A mobile robot stands on a wheeled steel deck without floor anchors. It needs extra weight low down, on the free part of the deck beside its cabinet.

- Weight: at least 20 kg, as low as possible.
- The deck is 12 mm thick and has two 7 mm holes, 300 mm apart, for M6 × 20 screws put in from below.
- From the midpoint between those holes, the cabinet wall is 115 mm to one side and the deck's edge 170 mm to the other. Along the line of the holes, the space beyond 240 mm at one end is kept for a cable that lies on the deck; the other end is free.
- It must not shift when the machine is wheeled over a door sill: take 2 g sideways.
- People step beside it and brush against it.
- Needed: 200 a year.

Weight is all this part supplies, so I take the cheapest dense stock, S235 plate, and do little to it. At 420 × 220 × 30 mm it weighs 0.42 × 0.22 × 0.03 × 7850 = 21.8 kg. Its centre lies only 15 mm above the deck. Centred on the holes, it leaves 5 mm to the cabinet wall and 30 mm to the cable's space.

Plate this thick is flame cut; the outline mates with nothing, so a rough edge does no harm. The corners have a 3 mm radius and the edges are broken by 0.3 mm for hands and shins.

Two blind M6 threads, 12 mm deep, take the 8 mm of screw that comes through the deck. Blind holes keep the top plain. At 2 g the slab pushes with about 430 N, which two M6 screws hold easily.

The part in CadQuery (millimetres):

```python
"""Ballast slab. Its underside lies on the deck at z = 0. The midpoint between the deck's two holes is at x = 255, y = -285;
from there the cabinet wall is toward +y, and the cable's space toward +x."""

import math
import cadquery as cq

SLAB_X, SLAB_Y, SLAB_T = (45, 465), (-395, -175), 30
SLAB_SCREW_PITCH = 300
EDGE_BREAK = 0.3  # on the cut edges that a hand can meet
PITCH = {3: 0.5, 4: 0.7, 5: 0.8, 6: 1, 8: 1.25, 10: 1.5, 12: 1.75, 16: 2}


def about(size):
    return -size / 2, size / 2


def foot_screws():
    """Where the ballast slab is screwed to the deck from below."""
    return [(sum(SLAB_X) / 2 + x, sum(SLAB_Y) / 2) for x in about(SLAB_SCREW_PITCH)]


def tapped(m, depth, point=140):
    """A tapped blind hole from its mouth at the origin upward, with its drilled core and drill point."""
    r, core = m / 2, (m - PITCH[m]) / 2
    drill_depth = depth + 2 * PITCH[m]
    tip = drill_depth + core / math.tan(math.radians(point / 2))
    return (
        cq.Workplane("XZ")
        .polyline([(0, 0), (r, 0), (r, depth), (core, depth), (core, drill_depth), (0, tip)])
        .close()
        .revolve(360, (0, 0, 0), (0, 1, 0))
    )


part = (
    cq.Workplane("XY")
    .center(sum(SLAB_X) / 2, sum(SLAB_Y) / 2)
    .rect(SLAB_X[1] - SLAB_X[0], SLAB_Y[1] - SLAB_Y[0])
    .extrude(SLAB_T)
    .edges("|Z")
    .fillet(3)
    .faces("|Z")
    .edges()
    .chamfer(EDGE_BREAK)
)

hole = tapped(6, 12)
for x, y in foot_screws():
    part = part.cut(hole.translate((x, y, 0)))

result = part
```
